- Top and control panel of a vacuum centrifuge.
- Datum: cabinet centre, z from the bench. Walls end at z 191, x ±237.5, y 280; the front cover at y −280, corner radius 25, top edge falling forward at 27° from y −212.
- Chamber bore 390 at (0, 42). The lid seal presses 12.7 kN on a ring of 196 to 206 radius, backed by the chamber.
- Lid loops, 6 × 20, drop in at (±159, −180), swinging 2 mm forward.
- Gas spring, 15 thick, leans through at (199, 207).
- Panel positions (x, distance down the slope). Keys 15 × 11, round-ended: (−93, −69, −45, −21, 3; 55), (38; 27, 41, 55), (64, 89; 30, 53). Lamps 2.4: (64, 89; 20.5), (58.5, 69.5, 89; 43.5). Display 112 × 17: (−45; 32). Board posts, 4.2 holes: (−107, 21, 107; 20, 56), (−57; 45). Film 229 × 55: (0; 38).
- Spilt solvent, 60 °C. 300 a year.

Spills land here first, and a scratch in the coat must not rust. So the sheet is stainless 304, 2 mm, under a dark powder coat. The seal's force presses straight through it: 12,700 N / 12,600 mm² = 1 MPa, with hardly any bending, so 2 mm is enough.

One bend of 27° makes top and panel a single piece, with no seam between chamber and electronics. All openings are laser cut while the sheet is flat.

The loop slots are 11 × 30 mm. That leaves 2.5 mm on each side of the loop and 5.5 mm in front for its swing. The gas spring gets a 20 × 44 mm slot, long in the direction in which it leans.

The key openings match the film's keys, 15 × 11 mm. Lamps and display have 0.3 mm all round. A milled groove, 1.5 wide and 0.5 deep, borders the film. The front corners are rounded to 26 mm, to follow the cover.

CAD program (CadQuery, mm):

```python
"""Deck."""

import math
import cadquery as cq

SIDE, BACK, CORNER_R = 237.5, 280, 25
DECK_Z = 193
PLATE = 2
CREASE_Y = -212
SLOPE = 27
PANEL_Y, PANEL, DISPLAY_AT, DISPLAY = -38, (229, 55, 12), (-45, -32), (110, 15)
KEY = (15, 11)
KEY_PLAY = 0.6
LAMP_D = 2.4
FILM_LAP = 1
PANEL_SEAM = (1.5, 0.5)
KEYS = [(-93 + 24 * i, -55) for i in range(5)] + [(38, -27 - 14 * i) for i in range(3)] + [(x, y) for y in (-30, -53) for x in (64, 89)]
LAMPS = [(64, -20.5), (89, -20.5), (58.5, -43.5), (69.5, -43.5), (89, -43.5)]
PANEL_POSTS = [(x, y) for x in (-107, 21, 107) for y in (-20, -56)] + [(-57, -45)]
AXIS_Y = 42
MOUTH_R = 195
STRIKER_X = (159, -159)
STRIKER_Y = -180
STRUT_X = 199
STRUT_Y = 207
STRUT_SLOT = (44, 20)
slope = math.radians(SLOPE)
FASCIA = cq.Plane(origin=(0, CREASE_Y, DECK_Z), xDir=(1, 0, 0), normal=(0, -math.sin(slope), math.cos(slope)))
ACROSS_FASCIA = cq.selectors.ParallelDirSelector(FASCIA.zDir)


def panel_block(width, height, r):
    """A rounded block sunk into the fascia to the depth of the panel's seam."""
    return (
        cq.Workplane(FASCIA)
        .center(0, PANEL_Y)
        .rect(width, height)
        .extrude(-PANEL_SEAM[1])
        .edges(ACROSS_FASCIA)
        .fillet(r)
    )


reach = (CREASE_Y + BACK) / math.cos(slope)
nose = FASCIA.toWorldCoords((0, -reach, 0))
nose_inner = FASCIA.toWorldCoords((0, -reach, -PLATE))
crease_inner = (CREASE_Y + PLATE * math.tan(slope / 2), DECK_Z - PLATE)

# bent sheet
part = (
    cq.Workplane("YZ")
    .polyline([
        (BACK, DECK_Z),
        (CREASE_Y, DECK_Z),
        (nose.y, nose.z),
        (nose_inner.y, nose_inner.z),
        crease_inner,
        (BACK, DECK_Z - PLATE),
    ])
    .close()
    .extrude(SIDE, both=True)
    .edges(cq.selectors.NearestToPointSelector((0, CREASE_Y, DECK_Z)))
    .fillet(2 * PLATE)
    .edges(cq.selectors.NearestToPointSelector((0, *crease_inner)))
    .fillet(PLATE)
    .edges(ACROSS_FASCIA)
    .fillet(CORNER_R + 1)
)

# openings in the deck
deck = cq.Workplane("XY", origin=(0, 0, DECK_Z))
mouth = deck.center(0, AXIS_Y).circle(MOUTH_R).extrude(-PLATE)
strikers = (
    deck.pushPoints([(x, STRIKER_Y - 0.5) for x in STRIKER_X])
    .rect(11, 30)
    .extrude(-PLATE)
    .edges("|Z")
    .fillet(1)
)
strut = deck.pushPoints([(STRUT_X, STRUT_Y + 2)]).slot2D(*STRUT_SLOT, 90).extrude(-PLATE)
part = part.cut(mouth).cut(strikers).cut(strut)

# openings in the fascia
fascia = cq.Workplane(FASCIA)
keys = fascia.pushPoints(KEYS).slot2D(*KEY).extrude(-PLATE)
posts = fascia.pushPoints(PANEL_POSTS).circle(4.2 / 2).extrude(-PLATE)
lamps = fascia.pushPoints(LAMPS).circle((LAMP_D + KEY_PLAY) / 2).extrude(-PLATE)
display = (
    fascia.pushPoints([DISPLAY_AT])
    .rect(*[size + 2 * FILM_LAP + KEY_PLAY for size in DISPLAY])
    .extrude(-PLATE)
)
part = part.cut(keys).cut(posts).cut(lamps).cut(display)

# seam around the panel
seam = panel_block(
    PANEL[0] + 2 * PANEL_SEAM[0], PANEL[1] + 2 * PANEL_SEAM[0], PANEL[2] + PANEL_SEAM[0]
).cut(panel_block(*PANEL))
result = part.cut(seam)
```
